Upright shaft on which a robot's head turns 62 degrees each way. 30 a year. Datum: underside of the fixed bearing housing, z upward.

- Two 6804 bearings (20 by 32 by 7) at z 0 to 7 and 11 to 18. The shaft goes in from above.
- Belt pulley bored to 25, with its set screw at z 29; 1.5 N m.
- A 5 mm hardened pin at z 22.5 sticks out sideways and meets the end stops. It points away from the set screw.
- The head's fork sits at z 51: 3 mm sheet with an 18 mm centre hole and M3 screws at x ±8.5, y ±13.
- Six leads with their plugs pass through the middle, within a 13 mm circle.
- A 40 N push on the head acts at z 154.

The leads decide the shape: a hollow shaft with a 14 mm bore. The push acts 140 above the upper bearing, which makes 5.6 N m. In the 20 by 14 section that is only 9 MPa. The bearings' middles are just 11 apart, so each takes 500 to 550 N, which a 6804 bears.

I turn it from C45 and blacken it. Both bearing seats, 19.98 across for a push fit, are cut in one chucking so that they run true. The shaft widens above them and so rests on the upper bearing; a circlip groove under the lower one holds it down.

The pulley's seat is 24.98, with a small milled flat for the set screw. The pin presses into a 4.97 hole through one wall, 5.5 thick, so it stays out of the bore and off the leads. On top, a flange 40 across and 5 thick takes the M3 threads, and a 17.8 spigot centres the fork. The bore's edges are broken at both ends for the leads.

CAD program (build123d, mm):

```python
"""Pan shaft."""

from build123d import *

PAN_BEARING, TILT_BEARING = (20, 32, 7, 23.8), (8, 22, 7, 12.5)  # 6804 and 608: bore, outside, width, inner ring
PAN_HOUSING_Z, PAN_HOUSING_L, PAN_FLANGE_Z, PAN_PULLEY_Z, PAN_BORE = 982, 18, 1033, 1007.5, 14
TRIP_Z = 1004.5
PIN_SEAT = 4.97
YOKE_T = 3
YOKE_HOLES = (17, 26)
PAN_JOURNAL, TILT_JOURNAL = ((bearing[0] - 0.02) / 2 for bearing in (PAN_BEARING, TILT_BEARING))  # push fits
PAN_L = PAN_FLANGE_Z - PAN_HOUSING_Z
PAN_SHAFT_OUTSIDE = ((8.6, PAN_L + 2.5), (8.9, PAN_L + 2.2), (8.9, PAN_L), (19.5, PAN_L), (20, PAN_L - 0.5), (20, PAN_L - 4.5), (19.5, PAN_L - 5), (12.49, PAN_L - 5),
                     (12.49, PAN_HOUSING_L + 1), (11.5, PAN_HOUSING_L), (PAN_JOURNAL, PAN_HOUSING_L), (PAN_JOURNAL, -3), (9.5, -3.5))
PAN_SHAFT_INSIDE = ((PAN_BORE / 2 + 0.5, PAN_L + 2.5), (PAN_BORE / 2, PAN_L + 2), (PAN_BORE / 2, -3), (PAN_BORE / 2 + 0.5, -3.5))
OUTER_CLIP = 19
CLIP_GROOVE = 1.3
PAN_FLAT = (12, PAN_PULLEY_Z - PAN_HOUSING_Z + 0.5, 7)  # from the axis, start, length
UP = (Align.CENTER, Align.CENTER, Align.MIN)
Y = Vector(0, 1, 0)
Z = Vector(0, 0, 1)


def at(x, y, z, way=Z, across=None):
    """A place whose z axis points that way."""
    return Plane(origin=(x, y, z), x_dir=across, z_dir=way).location


def grid(place, width, height, z=0):
    return [place * Pos(i * width / 2, j * height / 2, z) for i in (-1, 1) for j in (-1, 1)]


def within(home, places):
    return [home.inverse() * place for place in places]


PAN = Pos(0, 0, PAN_HOUSING_Z)
TRIP_PIN = at(0, PAN_BORE / 2 + 0.2, TRIP_Z, Y)
YOKE = Pos(0, 0, PAN_FLANGE_Z)
YOKE_SCREWS = grid(YOKE, *YOKE_HOLES, YOKE_T)  # a long key reaches them from above, and the head lifts off whole


def rod(places, d, top, bottom, mode=Mode.ADD):
    """A boss of diameter d along each place's z axis."""
    with Locations(*[place * Pos(0, 0, bottom) for place in places]):
        Cylinder(d / 2, top - bottom, align=UP, mode=mode)


def drill(places, d, top, bottom):
    rod(places, d, top, bottom, Mode.SUBTRACT)


def block(size, place=(0, 0, 0), align=UP, mode=Mode.ADD):
    with Locations(place):
        Box(*size, align=align, mode=mode)


def turned(outside, inside=None, mode=Mode.ADD):
    """Revolves a profile about z; without a bore it closes on the axis."""
    with BuildSketch(Plane.XZ) as section:
        Polygon(*outside, *(inside or ((0, outside[0][1]), (0, outside[-1][1])))[::-1], align=None)
    revolve(section.sketch, Axis.Z, mode=mode)


with BuildPart() as shaft:
    turned(PAN_SHAFT_OUTSIDE, PAN_SHAFT_INSIDE)
    turned(((OUTER_CLIP / 2, 0), (OUTER_CLIP / 2, -CLIP_GROOVE)), ((11, 0), (11, -CLIP_GROOVE)), Mode.SUBTRACT)
    block((20, 2, PAN_FLAT[2]), (0, -PAN_FLAT[0] - 1, PAN_FLAT[1]), mode=Mode.SUBTRACT)  # for the pulley's set screw
    drill(within(PAN, [TRIP_PIN]), PIN_SEAT, 8, -2)
    drill(within(PAN, YOKE_SCREWS), 3, -YOKE_T, -YOKE_T - 5)

result = shaft.part
```
